A toy pony needs a bay for its cell in the belly, opened from below for every charge. We build 100,000 a year. x runs left from the middle plane, y back from the front axle, z up from the floor.

Ribs in the body leave 29.1 mm of width about the middle plane, y 53.4 to 106.6, and z up to 120.1. They carry the bay from below along a line from z 93.5 in front to 85 behind. The door's rails bear on the same line at x ±13.6.

The pack, 8 x 42 x 25 high, is centred at (8, 83, 104) and may swell by 15%. A foam pad squeezed to 2 mm lies above it. Its plug, 7 x 24 x 8, is centred at (-1.9, 84, 97.3). Two 1.1 mm wires leave forward at x -6.5. The door's M2.5 screw rises at x 0, y 60.3, from a tube that ends at z 92.

The bay is a box open below, injection moulded in ABS and parted on its slanted mouth. Walls are 1.5 mm with 0.6° of draft.

Ribs hanging from the roof divide it. The pack's slot is 9.8 wide at the mouth and 9.3 at the roof, and a pack swollen by 15% measures 9.2. A cross rib ends 0.2 above the plug, so the plug can't rise.

The door is opened for every charge, and a thread cut in ABS would wear out. A 7 mm boss therefore takes a brass M2.5 insert, 4 long, in a straight 3.5 hole. The boss ends at z 92, against the door's tube, and a rib ties it to the front wall.

A notch in the front rim, 4 wide and 3.5 high, lets both wires out side by side. The rest of the rim stays whole for the body's ledges and the door's rails.

The model, in CadQuery:

```python
"""Battery box. Open below. Partitions keep pack and plug in their places, and a boss takes the insert for the door's screw"""

import math
import cadquery as cq

DRAFT = 0.6
RIB = 1.1
BOX_Y, BOX_HALF, BOX_TOP, BOX_RIM, BOX_WALL = (53.5, 106.5), 14.5, 120, (93.5, 85), 1.5
BOX_MOUTH = cq.Plane((0, BOX_Y[0], BOX_RIM[0]), (1, 0, 0), (0, BOX_RIM[0] - BOX_RIM[1], BOX_Y[1] - BOX_Y[0]))
WIRE_NOTCH = (-6.5, 4, 3.5)
DOOR_SCREW_Y = 60.3
DOOR_SEAT = 92
INSERT_D = 3.5
INSERT_LONG = 4
PACK_SIZE = (8, 42, 25)
PACK_SWELL = 1.3
PACK_AT = (8, 83)
PLUG_SIZE, PLUG_AT = (7, 24, 8), (-1.9, 84, 97.3)


def tan(degrees):
    return math.tan(math.radians(degrees))


def spun(at, profile):
    """A solid of revolution about the vertical through a point, from (radius, height) corners."""
    return cq.Workplane("XZ", origin=at).polyline(profile).close().revolve(360, (0, 0, 0), (0, 1, 0))


def rib(z, a, b, length, thick=RIB, draft=DRAFT):
    """A rib along x or y, from a to b, that thickens upward from its free edge at height z."""
    grow = length * tan(draft)
    size_x, size_y = [(abs(q - p) or thick) + 2 * grow for p, q in zip(a, b)]
    middle = ((a[0] + b[0]) / 2, (a[1] + b[1]) / 2, z + length)
    return cq.Workplane("XY", origin=middle).rect(size_x, size_y).extrude(-length, taper=draft)


def box_block(inset=0):
    outline = (
        cq.Sketch()
        .rect(2 * (BOX_HALF - inset), BOX_Y[1] - BOX_Y[0] - 2 * inset)
        .vertices()
        .fillet(2.5 - inset)
    )
    return (
        cq.Workplane("XY", origin=(0, sum(BOX_Y) / 2, BOX_RIM[1] - 1))
        .placeSketch(outline)
        .extrude(BOX_TOP - inset - BOX_RIM[1] + 1, taper=DRAFT)
    )


(px, py), (wide, long), roof = PACK_AT, PACK_SIZE[:2], BOX_TOP - BOX_WALL / 2
partitions = (px - (wide + PACK_SWELL) / 2 - 0.8, PLUG_AT[0] - PLUG_SIZE[0] / 2 - 0.8)

box = box_block().cut(box_block(BOX_WALL))
box = box.cut(cq.Workplane(BOX_MOUTH).rect(200, 200).extrude(-50))

z = BOX_RIM[0] + 1
for x in partitions:
    box = box.union(rib(z, (x, py - 13), (x, py + 13), roof - z))
end_y = py - long / 2 - 0.95
box = box.union(rib(z, (px - 1, end_y), (BOX_HALF - 1.1, end_y), roof - z))
box = box.union(rib(z, (0, BOX_Y[0] + 1.1), (0, DOOR_SCREW_Y - 2), roof - z))

# The boss widens from its free end. The insert's seat grips, so it has no draft; the core beyond it has
seat, height = (0, DOOR_SCREW_Y, DOOR_SEAT), roof - DOOR_SEAT
boss = spun(seat, [(0, 0), (INSERT_D, 0), (INSERT_D + height * tan(DRAFT), height), (0, height)])
grip, depth, core_r = INSERT_LONG + 1, height - 1, INSERT_D / 2 - 0.1
bore = spun(
    seat,
    [
        (0, -0.2),
        (INSERT_D / 2 + 0.4, -0.2),
        (INSERT_D / 2, 0.2),
        (INSERT_D / 2, grip),
        (core_r - (grip - 0.3) * tan(DRAFT), grip),
        (core_r - (depth - 0.3) * tan(DRAFT), depth),
        (0, depth),
    ],
)
box = box.union(boss).cut(bore)

z = PLUG_AT[2] + PLUG_SIZE[2] / 2 + 0.2
box = box.union(rib(z, *[(x, PLUG_AT[1]) for x in partitions], roof - z))

box = box.cut(
    cq.Workplane("XY", origin=(WIRE_NOTCH[0], BOX_Y[0], BOX_RIM[0]))
    .box(WIRE_NOTCH[1], 4 * BOX_WALL, 2 * WIRE_NOTCH[2])
)

result = box
```
